- Main body of a 6.2 mm wide DIN rail surge protector; 100,000 a year.
- Datum: X from the middle, Y from the rail's underside, Z from the back face.
- Rail TH 35-7.5, centred at X -5.8: hooked on by hand, freed by screwdriver.
- Six M3 screws at X ±28.1, ±36.9, ±45.7; top faces at Y 54.2, 40.4, 26.6. From these faces down: heads (4.5 mm) sit at 3.8, clamp bars (0.8 thick) at 9.9. Yokes fill Z 0.75 to 5.45 and slide 2.8.
- Wires enter from the ends; gauge 2.8 wide x 2.4 high.
- Circuit board at Z 1.7 to 2.7. It carries six plug contacts, 0.8 thick, at X -10.8, -8, -5.2, -3.4, -0.6 and 2.2; a gas tube, 5 mm across and 5 long, centred at X -5, Y 12.5, Z 3.1; and two earth contacts, at Z 0.9 to 1.7 and 2.7 to 3.5, which must reach out to the rail's left flange.
- Coding plate, 6.5 long and 1.25 thick, seats at Y 53, X -20.4; its lugs hold in side windows 1.5 below.
- Back cover, Z 0 to 0.8, has 21 hooks with 0.3 mm barbs and ten pegs, 1.5 across corners.
- Plug lands at Y 65.8. Its card, 16.2 wide, is centred at X -4.3. Its latch hook needs a hold at Y 61.5, X -26 to -24.8.
- V-0, 65 °C, finger-safe.

The rail foot must spring aside at every mounting, at an estimated 3% strain. That calls for an unfilled resin, so the housing is PA6 V0. It is injection moulded across its width, open to the back, with 0.5 degrees of draft.

The front wall is 0.8 mm thick, 0.7 mm beside the yokes, whose faces reach Z 5.45, and only 0.55 mm at the cradle for the gas tube, which reaches Z 5.6. Wedges on it help to narrow each wire funnel to 3.0 mm. Under every screw head a 0.8 mm thick seat stands 0.1 mm clear, and limits the screwdriver's push on the bar.

At the rail, a fixed hook takes the left flange. The catch reaches 1.1 mm under the right one, in a recess 35.15 mm wide. It hangs on two arms, and a stop behind it prevents overbending. A notch at the far end takes the screwdriver.

The cover's hooks enter T-slots with ledges, and its pegs crush into 1.3 mm holes. The horn at the left carries the nose for the plug's latch.

The model, in build123d:

```python
"""Base housing."""

from functools import cache
from build123d import *

CUT = Mode.SUBTRACT
WIDTH, SKIN, RIM, BASE_RIM, DRAFT = 6.2, 0.8, 0.8, 0.85, 0.5
MID, INNER = WIDTH / 2, WIDTH - SKIN
EDGE_R = 0.2
BARB = 0.3
BASE_LEDGE = 4.8
BASE_HOOK_T = 0.9
POST_D, PEG_D = 3, 1.3
RAIL_X = -5.8
RAIL_W = 35
RAIL_H = 7.5
RECESS, LIP, CATCH_REACH, STRAP_LOW, STRAP_HIGH, STRAP_T, BELLY = 35.15, RAIL_H - 1.15, 1.1, 0.9, 1.3, 0.9, 3.2
HOOK_X, CATCH_X = RAIL_X - RECESS / 2, RAIL_X + RECESS / 2
CATCH_TIP = RAIL_X + RAIL_W / 2 - CATCH_REACH
TOP, AXIS, STEP_X, STEP_Y, FLANK_R = 54.2, 28.1, 8.8, 13.8, 52
SIDES = [[(side, side * (AXIS + n * STEP_X), TOP - n * STEP_Y) for n in range(3)] for side in (1, -1)]
TERMINALS = SIDES[0] + SIDES[1]
LINTEL = 0.95
SILL = 2.9
POCKET = 2.55
POCKET_FRONT = INNER + 0.1
THREAD = 3
SCREW_L = 6.1
HEAD_D = 4.5
BAR_TOP = -9.9
BAR_T = 0.8
HEAD_SEAT, SEAT_T = BAR_TOP + SCREW_L - 0.1, 0.8  # takes the screwdriver's push off the bar
OPENING, THROAT_W = 2.8, 3  # wire entry for gauges A3 and B3 of IEC 60947-1, 2.8 x 2.4 and 2.7 round
THROAT_END, OUTER_HOOK = 3.7, 4.85  # outward from the screw's axis
ROOF = BAR_TOP - BAR_T
FLOOR = ROOF - OPENING
YOKE_T = 0.8
POCKET_END = FLOOR - YOKE_T - 0.05
SHOULDER = 65.8
SEAT = 46.5
KEY_SEAT = 53
GUIDE_X = 7.5
KEY_X = -20.4
LUG_AT = 1.5
HORN_X = -24.75
NOSE_Y = 61.5
PLUG_GATE_X = 4.7  # the plug's mouldings have their gates here
BOARD_Z = 1.7
BOARD_T = 1
DECK = BOARD_Z + BOARD_T
CARD_X, CARD_W, CARD_END, CARD_PITCH, TWIN = -4.3, 16.2, 42.2, 2.8, 1.8
FORKS = sorted(CARD_X + s * (TWIN / 2 + n * CARD_PITCH) for s in (-1, 1) for n in range(3))
EARTH_T = 0.8
TOOTH_X = -20.7
EARTH_Y = 12.5
EARTH_PEGS = [(-29, EARTH_Y), (-25, EARTH_Y)]
BOARD_PEGS = [(-24, 22.5), (24, 22.5), (12.5, 41)]
TUBE_D = 5
EARTH_TUBE = (-5, EARTH_Y)
EARTH_TUBE_L = 5
PORTS = [(12, SHOULDER), (18.9, TOP)]  # blanked openings
PORT_D, POCKET_FLOOR = 4, 4.2
GATES, GATE_D, DIMPLE_D = [(s * 40.3, 29.4) for s in (-1, 1)], 1.4, 4.2
SOCKET_PEGS = [(CARD_X - 8.5, 40.6), (CARD_X + 8.5, 40.6)]
SOLE_POSTS = [(-4, 7), (17.6, 5.2), (31.5, 5.2)]  # hold the cover's edge along the rail
BASE_HOOKS = [  # x, y, the way the barb points, length of the slot
    *[(x + s * OUTER_HOOK, y - 5.35, 90 - 90 * s, 3.7) for s, x, y in TERMINALS],
    *[(x - s * 4.2, y - 2.15, 90 - 90 * s, 3.2) for s, x, y in TERMINALS if y < TOP],
    *[(x - 4.4, y - 5.5, 62, 3.2) for s, x, y in TERMINALS[1:3]],
    *[(x + 3.5, y - 6.8, 180, 3.2) for s, x, y in TERMINALS[4:]],
    (-23.45, 50.9, 0, 3.2), (-46, 8.9, -90, 4.2), (45.9, 8.9, -90, 3.2),
    (23.4, 50, 90, 3.2), (15.6, 48.8, 0, 3.2), (13.9, 57.3, 180, 3.2), (13.6, 61.1, 180, 2.8)]
BASE_TOP = [
    (24.9, TOP, 0.4), (24.6, TOP - 1, 0.3), (22.3, TOP - 1, 0.3), (22, TOP, 0.4), (16.3, TOP, 0.3), FLANK_R, (15.1, SHOULDER, 0.5),
    (6.9, SHOULDER, 1), (6.4, SEAT, 1), (-14.3, SEAT, 1), (-14.4, KEY_SEAT, 1), (-23.9, KEY_SEAT), (-23.9, SHOULDER, 0.3),
    (-25.4, SHOULDER, 0.3), FLANK_R, (-26.8, TOP, 0.3)]
BASE_SOLE = [
    (-52.45, 8, 0.6), (-45, 4.4, 2), (-28.5, 1.5, 2), (-20.5, 1.5, 0.6), (-19.7, 5.4, 2.5), (-22.3, LIP), (HOOK_X, LIP), (HOOK_X, RAIL_H),
    (-22, RAIL_H), (-21.6, RAIL_H + 0.35), (-17, RAIL_H + 0.35), (-16.6, RAIL_H),
    (-14.3, RAIL_H, 1), (-12.7, 4.8, 1.5), (4.9, 4.8, 1.5), (6.5, RAIL_H, 1), (10.4, RAIL_H, 0.3)]
BASE_BELLY = [(15.4, 10.8, 0.3), (15.4, BELLY, 1), (46.4, BELLY, 1)]
FOOT_EDGE = [
    (8.9, 13.3, 0.5), (9.95, 13.6, 0.5), (CATCH_X, RAIL_H), (CATCH_X, LIP, 0.2), (CATCH_TIP, LIP, 0.2), 7.5, (13.1, STRAP_LOW, 1.5),
    (52.9, STRAP_HIGH, 1), (52.9, 4.6, 0.7), (50.4, 4.6, 0.3), (49.75, 2.2, 0.45), (48.7, 2.2, 0.45), (51.45, 11.7, 0.6), (52.6, 11.8, 0.3)]
FOOT_GAP = [
    (10.8, 13.6, 0.5), (12.05, 8.8, 5), (12.55, 7.6), (12.9, 5.9, 0.5), (11.5, 4.8, 1), 6.5, (13.5, STRAP_LOW + STRAP_T, 0.8),
    (47.7, STRAP_HIGH + STRAP_T, 0.6), (48.8, 5.1, 10), (50.7, 12, 0.5), (49.65, 12.3, 0.5), *BASE_BELLY[::-1], (12.8, 10.8), (11.9, 13.6, 0.5)]
CORNER_POCKET = [(-49.2, 12.6, 0.4), (-52, 11.7, 0.3), (-51.7, 8.4, 0.3), (-49, 7.2, 0.4), (-49, 10.3), (-49.2, 10.8)]
HEEL_POCKET = [(7, 8.4, 0.2), (9.3, 8.4, 0.2), (8.6, 10.7, 0.2), (7.9, 9.3, 1), (7, 9, 0.2)]
CELLS = [[(x + s * u, y + v) for s, x, y in half for u, v in ((-3.4, -0.5), (-3.4, -15.3), (2, -15.3), (2, -14.3))][1:-2] for half in SIDES]
BASE_ROOM = [
    (-48.25, 11.3), (-48.25, 6.9), (-44.8, 5.3), (-28.4, 2.4), (-21.3, 2.4), (-21.1, 4.4), (-24.2, 4.4), (-24.2, 8.7),
    (-14, 8.7), (-12.2, 5.7), (4.4, 5.7), (6, 8.7), (7.9, 11.5), (7.9, 14.5), (12.6, 14.5), (13.5, 11.7),
    (16.3, 11.7), (16.3, BELLY + BASE_RIM), (45.8, BELLY + BASE_RIM), (48.25, 10.2), (48.25, 11.3), *CELLS[0][::-1],
    (24.7, 52.4), (21.6, 52.4), (21.3, TOP - BASE_RIM), (15.4, TOP - BASE_RIM), (15.2, 59.5), (14.3, SHOULDER - BASE_RIM),
    (8.6, SHOULDER - BASE_RIM), (8.6, SEAT - BASE_RIM), (-15.2, SEAT - BASE_RIM), (-15.2, KEY_SEAT - BASE_RIM), (-24.7, KEY_SEAT - BASE_RIM), *CELLS[1]]


def outline(*points):
    """A face through corners (x, y) or (x, y, fillet). A lone number makes that side an arc of this radius."""
    with BuildSketch() as face:
        with BuildLine():
            start, radius = points[0][:2], 0
            for point in (*points[1:], points[0]):
                if isinstance(point, tuple):
                    RadiusArc(start, point[:2], -radius) if radius else Line(start, point[:2])
                    start, radius = point[:2], 0
                else:
                    radius = point
        make_face()
        for x, y, r in (p for p in points if isinstance(p, tuple) and len(p) == 3):
            fillet(face.vertices().sort_by_distance((x, y, 0))[0], r)
    return face.sketch


def rect(x0, x1, y0, y1, r=0, at=((0, 0),)):
    """A rectangle with corner radius r, at each of the places."""
    with BuildSketch() as face:
        with Locations(*at), Locations(((x0 + x1) / 2, (y0 + y1) / 2)):
            RectangleRounded(x1 - x0, y1 - y0, r) if r else Rectangle(x1 - x0, y1 - y0)
    return face.sketch


def discs(d, at):
    with BuildSketch() as face:
        with Locations(*at):
            Circle(d / 2)
    return face.sketch


def posts(at, play=0):
    half = POST_D / 2 + play
    return rect(-half, half, -half, half, 0.5 + play, at)


def lug_window(y):
    return rect(-0.6, 0.6, -0.5, 0.5, at=[(KEY_X, y)])


def card_slot(play):
    return rect(-CARD_W / 2 - play, CARD_W / 2 + play, -2, 2, at=[(CARD_X, SEAT)])


def gate_relief(depth):
    """A notch in the seat that takes the stubs of the plug's gates, so that its shoulders land"""
    return rect(-0.9, 0.9, -depth, 1, at=[(PLUG_GATE_X, SEAT)])


def tube_relief(place, length):
    """A gas tube is thicker than the room between the side walls, and lies in a cradle in each"""
    return Solid.make_cylinder(TUBE_D / 2 + 0.05, length + 0.6, Plane((place[0] - length / 2 - 0.3, place[1], MID), x_dir=(0, 1, 0), z_dir=(1, 0, 0)))


def each_terminal(sketch):
    """A sketch whose X points outward from the screw, at all six terminals."""
    face = sketch.face()
    return Sketch([Pos(x, y) * (face if side > 0 else -(Rot(0, 180, 0) * face)) for side, x, y in TERMINALS])


def each_hook(hooks, inset, y0, y1):
    """A rectangle at each hook, inset from the ends of its slot; Y is the way the barb points."""
    return Sketch([Pos(x, y) * Rot(0, 0, way - 90) * rect(inset - length / 2, length / 2 - inset, y0, y1).face() for x, y, way, length in hooks])


def prism(sketch, start, end, mode=Mode.ADD, drafted=False):
    """Extrudes a sketch from one Z to another; if drafted, it narrows on the way."""
    solids = extrude(Pos(0, 0, start) * sketch, end - start, dir=(0, 0, 1), mode=Mode.PRIVATE).solids()
    if drafted:
        neutral = Plane((0, 0, start), z_dir=(0, 0, end - start))
        solids = [s.draft(s.faces().filter_by(Plane.XY, reverse=True), neutral, DRAFT) for s in solids]
    add(solids, mode=mode)


def base_edge(riser):
    """From terminal 3 over the top and down to the rail's right flange. A riser shorter than a step leaves a sloping fin."""
    right, left = [[p for s, x, y in half for p in ((x + s * 5.7, y, 0.6), FLANK_R, (x + s * 7.2, y - riser, 0.3))] for half in SIDES]
    return [*right[::-1], *BASE_TOP, *left[:-1], *BASE_SOLE]


def blank(edge):
    """The solid outside of a housing, from its open back to its rounded front."""
    with BuildPart() as body:
        prism(outline(*edge), SKIN, WIDTH, drafted=True)
        fillet(body.faces().sort_by(Axis.Z)[-1].edges(), EDGE_R)
    return body.part


def funnel_cheeks(face, grow):
    """The wedges on a side wall's inner face that narrow the wire entries to their throats."""
    rise = (INNER - SKIN - THROAT_W) / 2
    with BuildPart() as wedge:
        for x, low, high, thick in ((POCKET + 0.05, FLOOR, ROOF, rise), (THROAT_END, FLOOR, ROOF, rise), (6.1, -13.75, -8, 0.1)):
            with BuildSketch(Plane.YZ.offset(x)):
                add(rect(low - grow, high + grow, -thick, thick))
        loft(ruled=True)
    half = Keep.TOP if face < MID else Keep.BOTTOM
    return [Pos(x, y, face) * (Rot(0, 90 - 90 * side, 0) * wedge.part).split(Plane.XY, half) for side, x, y in TERMINALS]


def upright(y):
    """A sketch plane across a screw's axis at height y: its X is X, its Y is Z from the middle, and it looks down."""
    return Plane((0, y, MID), x_dir=(1, 0, 0), z_dir=(0, -1, 0))


@cache
def base_outside():
    with BuildPart() as body:
        add(blank([*base_edge(STEP_Y), *FOOT_EDGE]))
        prism(outline(*FOOT_GAP) + outline(*CORNER_POCKET), WIDTH, SKIN, CUT, True)
    return body.part


def hollow(sketch):
    """Cuts a drafted room into a housing, from its open back to its front wall."""
    prism(sketch, SKIN, INNER, CUT, True)


def cut_terminals():
    """Yoke pockets with slots for bar and tail, wire funnels, seats for the screw heads and windows for the collars."""
    over, under, ledge = BAR_TOP + 0.15, ROOF - 0.15, -STEP_Y - 0.08
    hollow(each_terminal(outline((-POCKET, 0.02), (-POCKET, over), (-3.6, over), (-3.6, under), (-POCKET, under), (-POCKET, POCKET_END),
                                 (1.1, POCKET_END), (1.1, -15.5), (POCKET, -15.5), (POCKET, 0.02))))
    prism(each_terminal(rect(0.05 - POCKET, POCKET - 0.05, POCKET_END + 0.2, HEAD_SEAT - SEAT_T)), INNER, POCKET_FRONT, CUT)
    for mouth in (rect(-POCKET - 0.3, POCKET + 0.3, POCKET_END - 0.3, -6.8), rect(-4, -2, under - 0.3, over + 0.3)):  # lead-ins
        extrude(Pos(0, 0, SKIN) * each_terminal(mouth), 0.7, taper=30, mode=CUT)
    hollow(each_terminal(outline((2, FLOOR), (THROAT_END, FLOOR), (6.2, ledge), (8, ledge), (8, -7.1), (7, -7.1), (THROAT_END, ROOF), (2, ROOF))))
    add(funnel_cheeks(INNER, 0.2))
    hollow(each_terminal(rect(3.4, OUTER_HOOK, -8.5, -BASE_RIM)))
    with BuildPart() as seat:  # open to the back, where the screw comes in
        for top, bottom, r in ((-SILL, HEAD_SEAT, HEAD_D / 2 + 0.2), (HEAD_SEAT, HEAD_SEAT - SEAT_T, THREAD / 2 + 0.15)):
            with BuildSketch(upright(top)):
                add(rect(-POCKET - 0.05, POCKET + 0.05, SKIN - MID, MID - 0.2))
                add(rect(-r, r, -MID, 0), mode=CUT)
                Circle(r, mode=CUT)
            extrude(amount=top - bottom)
    prism(each_terminal(rect(-1.5, 1.5, HEAD_SEAT, -SILL)), INNER, POCKET_FRONT, CUT)
    add([Pos(x, y) * seat.part for side, x, y in TERMINALS])
    prism(each_terminal(rect(-2.4, 2.4, -SILL, -LINTEL, 0.3)), INNER, WIDTH, CUT)


def cut_ports():
    """Two openings that only other versions use: a round mouth on top, a slot for the cover's blanking plate, a pocket under it."""
    for x, y in PORTS:
        with BuildSketch(upright(y + 0.1)) as mouth:
            add(rect(x - 2.1, x + 2.1, -6, PORT_D / 2, PORT_D / 2))
        extrude(mouth.sketch, RIM + 0.2, mode=CUT)
    prism(rect(-2.2, 2.2, -2.9, -0.85, at=PORTS) - rect(-1.15, 1.15, -3, -1.85, at=PORTS), INNER, WIDTH, CUT)
    pockets = rect(-2, 1.1, -5.9, -3.4, at=PORTS[:1]) + Pos(PORTS[1]) * outline((-2, -3.4), (-2, -5.9), (1.3, -5.9), (2.2, -5.1), (2.2, -3.4))
    prism(pockets, POCKET_FLOOR, WIDTH, CUT)
    prism(pockets & discs(5, [(x + 1.5, y - 6.8) for x, y in PORTS]), POCKET_FLOOR - RIM, POCKET_FLOOR, CUT)


with BuildPart() as housing:
    add(base_outside())
    hollow(outline(*BASE_ROOM) - posts(SOLE_POSTS))
    prism(each_hook(BASE_HOOKS, 0, 0, 1.4), BASE_LEDGE - 0.9, INNER)  # ledges for the cover's hooks
    prism(rect(-2.85, 3, -6.75, -2.55, at=PORTS), 2.5, INNER)  # bosses behind the ports' pockets
    cut_terminals()
    cut_ports()
    # Plug seat: latch channel with its nose, guide groove, key notch, card slot and barriers between the sockets
    hollow(outline((-28, TOP - 0.08), (HORN_X, TOP - 0.08), (HORN_X, NOSE_Y), (-26, NOSE_Y), (-26, 62), (HORN_X, 65), (HORN_X, 67), (-28, 67)))
    hollow(rect(6, GUIDE_X + 0.2, 47.7, 67) + rect(-2.4, 2.4, -1, 1, at=[(KEY_X, KEY_SEAT)]))
    prism(card_slot(0.2), SKIN, DECK + 0.15, CUT)
    prism(gate_relief(2), SKIN, BOARD_Z + 0.2, CUT)
    prism(rect(-0.5, 0.5, 35.5, CARD_END - 0.2, at=[(x + CARD_PITCH / 2, 0) for x in FORKS[:2] + FORKS[3:5]]), DECK, INNER)
    # Foot: screwdriver notch, the narrower outer arm, a stop 1.5 behind the catch, and the way out for the earth contacts
    prism(rect(51, 52.1, 2.3, 5), SKIN, INNER - 0.4, CUT, True)
    prism(outline((48.4, 4.8), (49.8, 4.8), (51.6, 10.5), (50, 10.5)), SKIN, 2.8, CUT)
    prism(rect(14.3, 15.8, 5.6, 7.2, 0.3), SKIN, 2.8)
    prism(rect(-25, TOOTH_X + 1.3, 4.1, 9), SKIN, DECK + EARTH_T + 0.1, CUT)
    # Posts for the cover's pegs; two show as holes in the front
    prism(discs(POST_D, BOARD_PEGS) + discs(POST_D - 0.4, SOCKET_PEGS), DECK, INNER)
    prism(discs(POST_D, EARTH_PEGS), DECK + EARTH_T, INNER)
    prism(discs(PEG_D, BOARD_PEGS + EARTH_PEGS + SOLE_POSTS), SKIN, INNER, CUT)
    prism(discs(PEG_D, SOCKET_PEGS), DECK, WIDTH, CUT)
    add(tube_relief(EARTH_TUBE, EARTH_TUBE_L), mode=CUT)
    # Front face: T-slots, small windows, heel pocket, gate dimples and the sunk field round the upper port
    prism(each_hook(BASE_HOOKS, 0, -BASE_HOOK_T - BARB, 0), SKIN, WIDTH, CUT)
    prism(each_hook(BASE_HOOKS, 0.6, 0, 0.55), BASE_LEDGE, WIDTH, CUT)
    prism(rect(21.8, 24.6, 51.3, 52.3, 0.3) + lug_window(KEY_SEAT - LUG_AT), INNER, WIDTH, CUT)
    prism(rect(-32.6, -28, 6.4, 7.6, 0.2) + rect(-1.3, 1.3, -0.8, 0.8, 0.2, [(-25.3, y) for y in (4, 10)]), INNER, WIDTH, CUT)
    prism(rect(-0.8, 0.8, -3, -RIM, 0.75, [(s * (AXIS + 4.2), TOP) for s in (1, -1)]), INNER, WIDTH, CUT)
    prism(outline(*HEEL_POCKET), POCKET_FLOOR, WIDTH, CUT)
    prism(discs(DIMPLE_D, GATES) - discs(GATE_D, GATES), WIDTH - 0.2, WIDTH, CUT)
    prism(outline((9.4, 59.3, 0.3), (15.3, 59.3, 0.3), (14.6, 65.3, 0.3), (9.4, 65.3, 0.3)), WIDTH - 0.1, WIDTH, CUT)

result = housing.part
```
